A boxing toy's forearm is a hollow cover round a black inner link, and this is its front half; a rear half meets it in the arm's middle plane. With the arm hanging, the datum is the centre of the elbow disc's lower face, x outward and z up. That disc has a radius of 15 mm and its axis points outward, 46 degrees below level. The wrist disc, of 17.1 mm radius, begins at (8.9, -21.2) mm, its axis 85 degrees below level. Between them the link has a web 2.6 mm thick in the middle plane, with 4.2 mm holes at (3.1, -5.2) and (7.1, -15.8) mm. A rib of the link, 10 mm wide across the web and 2 mm thick, runs from disc to disc with its near face 3.8 mm outward of the holes' centres. The elbow's hinge boss stands 1.1 mm below the elbow disc, out to a radius of 14.25 mm. A badge of 23 x 25 mm, with a flange 1.1 mm wider all round, shows on the outer side across the seam, centred on a line that runs outward from (5.6, -9.3) mm at 24 degrees above level. The cover takes knocks and drops from 850 mm, and may not come off in a child's hands. With two arms a robot, 200,000 are needed each year.

The link carries the punch, so this part only has to cover it and stay on. It is a half tube of 1.3 mm ABS, injection moulded and drawn straight forward from the seam.

The tube bends from 46 to 85 degrees and grows from 15.8 to 17.8 mm in radius, so it stands 0.8 and 0.7 mm proud of the two discs, whose rims show at its ends as sunk black bands. Its end edges are rounded by 1.15 mm.

Two posts reach in from the shell and bear on the web. Each is a pair of crossed ribs, because a solid post of 6.2 mm would leave a sink mark on the visible face. Ribs of 1.4 mm would still leave one: a draft of 0.6 degrees a side would thicken them to 1.7 mm at the shell, 1.3 times its wall, where 0.6 times is usual. So ribs and pegs grow only from 0.6 mm at the peg's end to 0.8 mm at the shell, with a draft of 0.25 degrees a side. With so little draft, their slots in the mould are polished along the draw, and each ends on a 4 mm ejector pin, which also lets the air out. A slimmer cross, 3.8 mm wide, goes on through the web's hole with 0.3 mm of play and ends 4.5 mm past the middle plane, in a tube of the rear half. Glue there and along the seam keeps the cover on.

Half of the badge's window is cut into the outer edge with 0.2 mm of play. The badge's flange lies behind it and is trapped when the halves close.

The model, in build123d:

```python
"""Forearm front.

The origin is the middle of the arm's shoulder pin, x outward, y toward the rear half and z up.
The brief's datum lies at (38.53, 0, -23.05).
"""

import functools
import math
from build123d import *

DRAFT = 1
LINK_WEB = 2.6
ARM_CAP_AT = (23.8, -7.8)
ARM_CAP_SLOPE = 46
ARM_CAP_L = 18
FOREARM_R = 15.8
FOREARM = (43.1, -29.5, 60, 16.7), (46, -36.8, 73, 17.5), (47.4, -44.2, 85, 17.8)  # x, z, slope, radius
BAND_T = 3.2
BADGE_AT, BADGE_SLOPE, BADGE_W, BADGE_H, BADGE_R = (44.1, -32.3), 66, 23, 25, 6.5  # narrow enough to leave its mould
ARM_WALL, PEG_D, PEG_BOSS = 1.3, 4, 6.2
FOREARM_PEGS = ((41.6, -28.2), (45.6, -38.8))
FRONT = -1


def sin(degrees):
    return math.sin(math.radians(degrees))


def cos(degrees):
    return math.cos(math.radians(degrees))


def tan(degrees):
    return math.tan(math.radians(degrees))


def level(z):
    return Plane.XY.offset(z)


def facing(y):
    """The upright plane at y: its x and y are the robot's x and z."""
    return Plane.XZ.offset(-y)


def cone(tip, way, d, length, draft=0.8):
    """A boss or core pin: d across at its tip, widening along way."""
    if not draft:
        return Solid.make_cylinder(d / 2, length, Plane(tip, z_dir=way))
    return Solid.make_cone(d / 2, d / 2 + length * tan(draft), length, Plane(tip, z_dir=way))


def boss(at, d, tip, root, draft=0.8):
    """The same along y, at x, z."""
    return cone((at[0], tip, at[1]), (0, root - tip, 0), d, abs(root - tip), draft)


def tapered(planes, at, size, radius, grow):
    """A block between two planes, with rounded corners, larger by grow all round at the second."""
    wires = []
    for plane, more in zip(planes, (0, grow)):
        wire = Wire.make_rect(size[0] + 2 * more, size[1] + 2 * more)
        wires.append(plane * Pos(*at) * (wire.fillet_2d(radius + more, wire.vertices()) if radius else wire))
    return Solid.make_loft(wires, ruled=True)


def rib(at, size, tip, root, radius=0, draft=0.8):
    """A rib or pocket along y: size (x, z) at its tip, widening toward its root."""
    return tapered((facing(tip), facing(root)), at, size, radius, abs(root - tip) * tan(draft))


def cross(at, size, tip, root, thick=0.6):
    """Two ribs across each other, thin and with little draft, so that they leave no sink mark."""
    return [rib(at, leaf, tip, root, draft=0.25) for leaf in ((size, thick), (thick, size))]


def block(at, size, tip, root, radius=0, draft=0.8):
    """A single rib or pocket along z: size (x, y) at its tip, widening toward its root."""
    return tapered((level(tip), level(root)), at, size, radius, abs(root - tip) * tan(draft))


def storey(z0, z1, side, start=0, deep=80):
    """All that lies between two heights on one side of the parting; floor and ceiling close in by the draft."""
    return rib((0, (z0 + z1) / 2), (160, z1 - z0), side * start, side * (start + deep), draft=-DRAFT)


def across(x, z, slope):
    """The plane square to the arm at x, z, where it runs at slope below the level: its x is outward, its z toward the glove."""
    return Plane((x, 0, z), x_dir=(sin(slope), 0, cos(slope)), z_dir=(cos(slope), 0, -sin(slope)))


ARM_CAP = across(*ARM_CAP_AT, ARM_CAP_SLOPE)
ELBOW = ARM_CAP.offset(ARM_CAP_L + BAND_T / 2)
BADGE = Plane((BADGE_AT[0], 0, BADGE_AT[1]), x_dir=(0, 1, 0), z_dir=(sin(BADGE_SLOPE), 0, cos(BADGE_SLOPE)))


def arm_half(shell, middle, side, pegs, sockets):
    """A half shell with the bosses that clamp the link's web: crossed ribs that end in a peg, and tubes that take the other half's."""
    web = side * LINK_WEB / 2
    with BuildPart() as half:
        add([*[leaf for at in pegs for leaf in cross(at, PEG_BOSS, web, side * 25, 0.67)], *[boss(at, PEG_BOSS, web, side * 25, 0.6) - boss(at, PEG_D - 0.3, side * 25, web, 0.6) for at in sockets]])
        add(middle, mode=Mode.INTERSECT)
        add([shell, *[leaf for at in pegs for leaf in cross(at, PEG_D - 0.2, -side * 4.5, web + side * 0.5)]])
    return half.part


@functools.cache
def forearm_body(side, inset):
    """The curved tube, its seam on the far side; the insets run out at both ends."""
    rows = [(ELBOW.offset(BAND_T / 2), FOREARM_R), *[(across(*row[:3]), row[3]) for row in FOREARM]]
    rows[0], rows[-1] = [(plane.offset(way * 0.4 * inset), r) for way, (plane, r) in ((-1, rows[0]), (1, rows[-1]))]
    tube = Solid.make_loft([Wire.make_circle(r - inset, Plane(plane.origin, x_dir=(0, -side, 0), z_dir=plane.z_dir)) for plane, r in rows])
    return tube if inset else tube.fillet(1.15, tube.faces().filter_by(GeomType.PLANE).edges())


def badge_outline(more, start=6):
    return BADGE * block((0, 0), (BADGE_W + 2 * more, BADGE_H + 2 * more), start, 24, BADGE_R + more, -0.8)


side = FRONT

shell = (forearm_body(side, 0) - forearm_body(side, ARM_WALL) - badge_outline(0.2)) & storey(-100, 100, side)

result = arm_half(shell, forearm_body(side, ARM_WALL / 2), side, *(FOREARM_PEGS, ())[::-side])
```
